The forward camera of our inspection robot has to hang under a steel roof so that it looks through the middle of a window. The camera is a block 56 wide, 90 long and 60 high, 0.38 kg, and its top must come 45.6 mm below the roof's underside. In that top, on the centre line, are two M4 threads, 8 mm deep, 18 mm before and behind its middle. From the roof four M4 studs point down, 41 mm to either side of the same middle and 20 mm before and behind it. The screws into the camera must be reachable with a key before the whole goes up onto the studs. It's inside a hood, damp but out of the drips. We need 40 a year.

The part bridges a fixed height between two screw patterns, and a folded hat does that in one piece. Turned upside down, its feet lie on the roof and its crown carries the camera. It is 45.6 mm high and 60 mm over the legs, so the studs at 41 mm fall in the feet, clear of the bends. The feet are 18 mm wide, which leaves 7 mm from a hole's centre to the edge, or 4.75 mm of metal.

Until it is on the roof the hat is open above, so a key reaches straight down to the camera's screws. It is 60 mm long and 1.52 mm thick. For 0.38 kg that is ample, and the two legs keep the view from shaking sideways.

All six holes are 4.5 mm, which leaves a little room to aim the camera. Galvanised DX51D, laser-cut and folded, needs no paint under the hood.

The part in OpenSCAD (millimetres):

```openscad
// Camera bracket.

$fn = 96;

BOTH = [1, -1];
CLEAR_4 = 4.5;  // M4 clearance hole, ISO 273 medium
THIN = 1.52;
MEDIUM = 1.9;
HOOD_TOP = -132;
ROOF_Z = HOOD_TOP - THIN;
WINDOW_Z = -211;
FRONT_CAMERA = [56, 90, 60];
CAMERA_BRACKET = [60, 18, 60];  // span, foot, length
eps = 0.01;

function corners_of(length, width) = [for (i = BOTH, j = BOTH) [i * length / 2, j * width / 2]];

function reversed(points) = [for (i = [len(points) - 1 : -1 : 0]) points[i]];

function arc(centre, r, from, to) =
    let (steps = $fn / 4)
    [for (i = [0 : steps])
        let (a = from + (to - from) * i / steps)
        centre + r * [cos(a), sin(a)]];

BRACKET_STUDS = corners_of(CAMERA_BRACKET[0] + CAMERA_BRACKET[1] + 4, CAMERA_BRACKET[2] - 20);

// The section of a hat, bent to an inside radius of one thickness.
module hat_section(span, height, foot, t) {
    x = (span - t) / 2;
    z = height - t / 2;
    r = 1.5 * t;  // bend radius at the middle of the sheet

    // one face of the sheet, d inwards from its middle
    function left(d) = concat(
        [[-span / 2 - foot, t / 2 - d]],
        arc([-x - r, t / 2 + r], r + d, -90, 0),
        arc([-x + r, z - r], r - d, 180, 90)
    );
    function face(d) = concat(left(d), [for (p = reversed(left(d))) [-p[0], p[1]]]);

    polygon(concat(face(t / 2), reversed(face(-t / 2))));
}

// A hat section standing on z = 0; span is over its legs.
module hat(span, height, foot, length, t) {
    rotate([90, 0, 0])
        linear_extrude(height = length, center = true)
            hat_section(span, height, foot, t);
}

BRACKET_H = ROOF_Z - MEDIUM - WINDOW_Z - FRONT_CAMERA[2] / 2;
FRONT_CAMERA_SCREWS = [for (e = BOTH) [0, e * 18]];

difference() {
    hat(CAMERA_BRACKET[0], BRACKET_H, CAMERA_BRACKET[1], CAMERA_BRACKET[2], THIN);
    for (p = concat(BRACKET_STUDS, FRONT_CAMERA_SCREWS))
        translate([p[0], p[1], -eps])
            cylinder(h = BRACKET_H + 2 * eps, d = CLEAR_4);
}
```
